- Houses two equal servos of a robot's right arm. Ten a year, indoors.
- Datum: twist axis z, twist horn face z = 0; +x outward, -y forward.
- Servo: 40.7 x 19.7 mm, case 8 to 46 mm behind the horn face, shaft 10.2 mm from one end, tabs 17 to 19.5 mm behind, holes on 48 x 10.
- Twist servo: shaft up, long end rearward.
- Elbow servo: axis along x at y = -5, z = -107, horn face x = -29, long end up.
- Idler: M3 shoulder screw on the elbow axis, seat at x = 23.5.
- A cap closes the top at z = -8 with screws at x = ±20, y = -4 and 26.
- Forearm cheeks turn at x = -29 and 30.
- Leads, 1.3 mm thick, leave at the top and must not slide.
- Load: 1.08 N m at either servo.

One PLA shell with walls of 2.4 mm, 3.1 at the rear, holds both servos, one above the other. Its front is flat so that it prints lying down, with the layers along the arm. It tapers from 50 x 60 mm at the twist servo to 42 x 28 mm at its lower end.

The twist servo drops in from above onto a 2.4 mm deck and gets two tab screws; the cap holds the rest. The elbow servo slides in from below until its case is 0.3 mm short of a 7 mm cross bar, and its upper tab is screwed there. Each can be changed without moving the other. Both pockets have lead-ins.

The outer side plate is 6.2 mm thick, enough for a 5 mm M3 insert that takes the idler's screw.

Grooves 1.9 mm deep lead the 1.3 mm thick elbow lead past its servo. Slots in the deck take cable ties, so the leads can't slide. Windows save weight, and two 6.2 mm holes let the driver in to the elbow servo's screws.

CAD program (build123d, mm):

```python
"""Right upper arm."""

import math
from functools import cache
from build123d import *

TAPPING_PILOT = 2.3
TAPPING_SHORT = 9.5
M3_HEAD_ROOM = 6.2
INSERT_D = 4
FIT = 0.3
LEAD_IN = 0.6
SERVO_L, SERVO_W, SERVO_NEAR = 40.7, 19.7, 10.2
SERVO_FAR = SERVO_L - SERVO_NEAR
SERVO_MID = SERVO_L / 2 - SERVO_NEAR
COVER_TOP = 8
TAB_TOP = 17
TAB_UNDER = 19.5
SERVO_DEPTH = 46
TAB_PITCH = 48
TAB_ACROSS = 10
TAB_FAR = SERVO_MID + TAB_PITCH / 2
TAB_HOLES = [(SERVO_MID + a * TAB_PITCH / 2, b * TAB_ACROSS / 2) for a in (1, -1) for b in (1, -1)]
RIB_T, RIB_H = 1.2, 2  # the gusset on top of each tab
RELIEF_W, RELIEF_DEEP = RIB_T + 1, RIB_H + 0.4
POCKET_W = SERVO_W + 2 * FIT
POCKET_FAR = SERVO_FAR + FIT
POCKET_BOTTOM = SERVO_DEPTH + FIT
POCKET_TOP = COVER_TOP - FIT
IDLER_SEAT = 52.5
UPPER_L, ELBOW_Y, ELBOW_HORN_X = 107, -5, -29
CRADLE_WALL = 2.4
CRADLE_W = POCKET_W + 2 * CRADLE_WALL
UPPER_FRONT, UPPER_R, UPPER_WALL, UPPER_END = -19, 4.5, 2.4, -116
UPPER_ROWS = [(-COVER_TOP, 25, 41, 12), (-20, 25, 41, 12), (-32, 25, 40, 12), (-44, 24.5, 37, 12), (-56, 23.5, 28, 11), (-68, 22.5, 17, 8),
              (-80, 22.5, 11, 5.5), (-92, 22.5, 9.5, 4.5), (-104, 22, 9, 4), (UPPER_END, 21, 9, 4)]
TWIST_WINDOW = [(-20.5, 0), (20.5, 0), (20.5, -COVER_TOP), (16, -30), (-16, -30), (-20.5, -COVER_TOP)]
ELBOW_WINDOW = [(-16.5, -49), (13, -49), (16, -104), (-18.5, -104)]
UPPER_REAR_WINDOWS = [[(-12, -51), (12, -51), (12, -67), (-12, -67)], [(-14, -80), (14, -80), (14, -104), (-14, -104)]]
UPPER_SIDE_WINDOWS = [[(2, -12), (20, -12), (24, -40), (-10, -40), (-10, -21), (2, -21)], [(-11, -51), (16, -51), (8, -62), (-11, -62)]]
PLATE_TOP, PLATE_END = -66, -99
CAP_BOSS_D = 8
CAP_SCREWS = [(x, y) for x in (-20, 20) for y in (-4, 26)]
CROSS_BAR_T, LEAD_GROOVE, TWIST_CHEEK = 7, 1.9, 32
TIE_X, TIE_Y, TIE_W, TIE_T, TIE_SPAN = 17, 9, 2.5, 1, 4.2  # cable ties that hold the leads down on the deck
LOW = (Align.CENTER, Align.CENTER, Align.MIN)
HIGH = (Align.CENTER, Align.CENTER, Align.MAX)


def between(xs, ys, zs):
    """A block between two values on each axis."""
    return Solid.make_box(*(abs(b - a) for a, b in (xs, ys, zs)), Plane(origin=(min(xs), min(ys), min(zs))))


def outline(plane, corners, radius=0):
    with BuildSketch(plane) as sketch:
        with BuildLine():
            Polyline(*corners, close=True)
        make_face()
        if radius:
            fillet(sketch.vertices(), radius)
    return sketch.sketch


def section(z, x0, x1, y0, y1, front_r, rear_r):
    with BuildSketch(Plane.XY.offset(z)) as sketch:
        with Locations(((x0 + x1) / 2, (y0 + y1) / 2)):
            Rectangle(x1 - x0, y1 - y0)
        fillet(sketch.vertices().group_by(Axis.Y)[0], front_r)
        fillet(sketch.vertices().group_by(Axis.Y)[-1], rear_r)
    return sketch.sketch


def mouth(plane, w, h):
    """The lead-in of a w x h pocket that lies under the plane."""
    with BuildPart() as lead_in:
        with BuildSketch(plane):
            Rectangle(w + 2 * LEAD_IN, h + 2 * LEAD_IN)
        with BuildSketch(plane.offset(-2 * LEAD_IN)):
            Rectangle(w - 2 * LEAD_IN, h - 2 * LEAD_IN)
        loft()
    return lead_in.part


def upper_section(row, wall=0):
    z, half, rear, rear_r = row
    return section(z, wall - half, half - wall, UPPER_FRONT + wall, rear - 1.3 * wall, UPPER_R - wall, rear_r - wall)


@cache
def upper_arm():
    """Hangs from the twist horn, whose face is z = 0. The twist servo drops in from above, the elbow servo slides in from below."""
    top, bottom, seat, tab = (ELBOW_HORN_X + depth for depth in (POCKET_TOP, POCKET_BOTTOM, IDLER_SEAT, TAB_TOP))
    y0, y1 = ELBOW_Y - POCKET_W / 2, ELBOW_Y + POCKET_W / 2
    bar = POCKET_FAR - UPPER_L
    skin = loft([upper_section(row) for row in UPPER_ROWS], mode=Mode.PRIVATE)
    room = loft([upper_section(row, UPPER_WALL) for row in UPPER_ROWS], mode=Mode.PRIVATE)
    with BuildPart() as core:  # what stays solid inside the skin
        add(between((-30, 30), (-30, 50), (UPPER_END - 1, bar + CROSS_BAR_T)))
        # deck, cheeks and tab seat for the twist servo
        add(between((-30, 30), (-30, 50), (-SERVO_DEPTH - UPPER_WALL, -SERVO_DEPTH)))
        add(between((-CRADLE_W / 2, CRADLE_W / 2), (-6, 50), (-SERVO_DEPTH, -TWIST_CHEEK)))
        add(between((-POCKET_W / 2, POCKET_W / 2), (POCKET_FAR, 50), (-SERVO_DEPTH, -TAB_UNDER)))
        add(between((-POCKET_W / 2, POCKET_W / 2), (-7, POCKET_FAR), (-SERVO_DEPTH, -TAB_UNDER)), mode=Mode.SUBTRACT)
        with BuildSketch(Plane.XY):
            with Locations(*((x + math.copysign(3, x), y) for x, y in CAP_SCREWS)):
                SlotOverall(CAP_BOSS_D + 6, CAP_BOSS_D)
        extrude(amount=-COVER_TOP - TAPPING_SHORT)
    with BuildPart() as cuts:
        # elbow servo pocket, with a seat for its upper tab and room for its shaft
        add(between((top, bottom), (y0, y1), (UPPER_END - 1, bar)))
        add(between((tab, bottom), (y0, y1), (bar, bar + CROSS_BAR_T + 1)))
        add(between((tab - RELIEF_DEEP, tab), (ELBOW_Y - RELIEF_W / 2, ELBOW_Y + RELIEF_W / 2), (bar, bar + CROSS_BAR_T + 1)))
        add(between((-30, top), (y0, y1), (UPPER_END - 1, PLATE_END)))
        with Locations(*(Location((tab, ELBOW_Y + y, TAB_FAR - UPPER_L), (0, 90, 0)) for y in (-TAB_ACROSS / 2, TAB_ACROSS / 2))):
            Cylinder(TAPPING_PILOT / 2, TAPPING_SHORT - 1, align=HIGH)
            Cylinder(M3_HEAD_ROOM / 2, SERVO_DEPTH, align=LOW)  # for the driver
        with Locations(Location((seat, ELBOW_Y, -UPPER_L), (0, 90, 0))):
            Cylinder(INSERT_D / 2, 2 * (seat - bottom))
        with Locations(*((x, y, -TAB_UNDER) for y, x in TAB_HOLES[:2]), *((x, y, -COVER_TOP) for x, y in CAP_SCREWS)):
            Cylinder(TAPPING_PILOT / 2, TAPPING_SHORT - 1.5, align=HIGH)
        # ways for the leads
        add(between((-15, 1), (y0 - LEAD_GROOVE, y0 + 1), (UPPER_END - 1, -60)))
        add(between((-3, 12), (y1, y1 + LEAD_GROOVE), (UPPER_END - 1, -60)))
        with BuildSketch(Plane.XY.offset(-SERVO_DEPTH)):
            with Locations((-16.5, -6), (16.5, -6)):
                RectangleRounded(7, 17, 3)
            with Locations(*((side * TIE_X + edge * (TIE_SPAN + TIE_T + 2 * FIT) / 2, TIE_Y) for side in (-1, 1) for edge in (-1, 1))):
                Rectangle(TIE_T + 2 * FIT, TIE_W + 2 * FIT)
        extrude(amount=-UPPER_WALL)
        # lead-ins for both servos
        add(mouth(Plane(((top + bottom) / 2, ELBOW_Y, UPPER_END), x_dir=(1, 0, 0), z_dir=(0, 0, -1)), bottom - top, POCKET_W))
        add(mouth(Plane((0, SERVO_MID - LEAD_IN, -TWIST_CHEEK)), POCKET_W, SERVO_L))
        # windows
        front = Plane.XZ.offset(1 - UPPER_FRONT)
        extrude(outline(front, TWIST_WINDOW, 1), 6, dir=(0, 1, 0))
        extrude(outline(front, ELBOW_WINDOW, 6), y0 - UPPER_FRONT + 1.5, dir=(0, 1, 0))
        for corners in UPPER_REAR_WINDOWS:
            extrude(outline(Plane.XZ.offset(-y1), corners, 5), 40, dir=(0, 1, 0))
        for side in (-1, 1):
            for corners in UPPER_SIDE_WINDOWS:
                extrude(outline(Plane.YZ.offset(side * 17), corners, 3), 12, dir=(side, 0, 0))
    with BuildPart() as arm:
        add(skin)
        add(room - core.part, mode=Mode.SUBTRACT)
        # side plates: the outer one carries the idler
        extrude(outline(Plane.YZ.offset(bottom), [(y0 + 1, PLATE_TOP), (y1 - 1, PLATE_TOP), (y1 - 1, UPPER_END + 1), (y0 + 1, UPPER_END + 1)], 3), seat - bottom, dir=(1, 0, 0))
        extrude(outline(Plane.YZ.offset(top + 1), [(y0 - 1.5, PLATE_TOP), (y1 + 1.5, PLATE_TOP), (y1 + 1.5, PLATE_END), (y0 - 1.5, PLATE_END)], 3), 4.2, dir=(-1, 0, 0))
        add(cuts.part, mode=Mode.SUBTRACT)
    return arm.part


result = upper_arm()
```
